A whip aerial on an indoor racing quadcopter needs a support that survives crashes. It plugs into a socket that rises rearward at 45 degrees. Lengths run along the socket's axis from its mouth.

- Socket: bore 3.6 mm, 4.4 mm deep, outside 6 mm. A window 2 mm wide and 3.6 mm long in its upper side starts 1.6 mm below the mouth and can hold a catch.
- Aerial: 1.3 mm across, with a ferrule 1.6 mm across and 1.6 mm long that sits at the bottom of the socket. It is inserted from that end and must not pull through. Its last 5 mm, from 10.8 mm beyond the mouth, stay bare.
- A screw 8.4 mm behind the mouth's centre is reached from straight above with a key, with the mast in place.
- The craft lands on its back at times.
- The shop's printers take no flexible filament.
- 500 a year.

The mast stands in the way of both the floor and the key, so it has to bend aside and return. That asks for an elastomer: TPU of 95 Shore A. As the printers do not take it, the part is injection moulded, lying in the parting line round a stepped core pin, with the gate on the thick step.

The spigot is 3.6 mm across with a chamfered end. A barb 0.5 mm high and 1.2 mm wide squeezes through the bore and springs into the window, with 0.2 mm of play behind it.

Outside the socket the mast is 4.6 mm across, so it shoulders on the rim. After about 5 mm it steps down to 2.6 mm, which leaves the tip free to bend.

The bore is 1.2 mm and grips the 1.3 mm aerial. At the spigot's end it opens to 1.7 mm for the ferrule, and the step there stops the aerial from pulling through. The mast ends 10.8 mm beyond the socket, where the bare wire starts.

The part in CadQuery (millimetres):

```python
"""Mast. z runs outward along the socket's axis, with the socket's mouth at z = 6; the socket's upper side faces -y."""

import cadquery as cq

SOCKET_FLOOR = 1.6
SOCKET_END = 6
SPIGOT_D = 3.6
SOCKET_WINDOW_AT, SOCKET_WINDOW_L = 2.6, 3.6  # in the socket's upper side
BARB_H, BARB_W, BARB_L = 0.5, 1.2, 1.6  # snaps into that window
MAST_D, MAST_STEP, MAST_TIP_D, MAST_END = 4.6, 11.5, 2.6, 16.8
MAST_BORE = 1.2  # grips the aerial
FERRULE_L = 1.6
FERRULE_SEAT_D = 1.7
FERRULE_END = SOCKET_FLOOR + FERRULE_L
MAST_HOLE = [(MAST_BORE / 2, MAST_END), (MAST_BORE / 2, FERRULE_END + 0.4), (FERRULE_SEAT_D / 2, FERRULE_END), (FERRULE_SEAT_D / 2, SOCKET_FLOOR)]  # radius, length

section = (
    cq.Sketch()
    .polygon([
        *MAST_HOLE, (SPIGOT_D / 2 - 0.3, SOCKET_FLOOR), (SPIGOT_D / 2, SOCKET_FLOOR + 0.8), (SPIGOT_D / 2, SOCKET_END),
        (MAST_D / 2, SOCKET_END), (MAST_D / 2, MAST_STEP - 0.6), (MAST_TIP_D / 2, MAST_STEP + 0.2), (MAST_TIP_D / 2, MAST_END),
        MAST_HOLE[0],
    ])
    .vertices(cq.selectors.NearestToPointSelector((MAST_D / 2, MAST_STEP - 0.6, 0)))
    .fillet(1.2)
)
mast = cq.Workplane("XZ").placeSketch(section).revolve(360, (0, 0, 0), (0, 1, 0))

catch, root = SOCKET_WINDOW_AT + SOCKET_WINDOW_L / 2 - 0.2, 0.2 - SPIGOT_D / 2
barb = (
    cq.Workplane("YZ")
    .polyline([(root, catch), (-SPIGOT_D / 2 - BARB_H, catch), (-SPIGOT_D / 2 - BARB_H, catch - 0.4), (root, catch - BARB_L)])
    .close()
    .extrude(BARB_W / 2, both=True)
)

result = mast.union(barb)
```
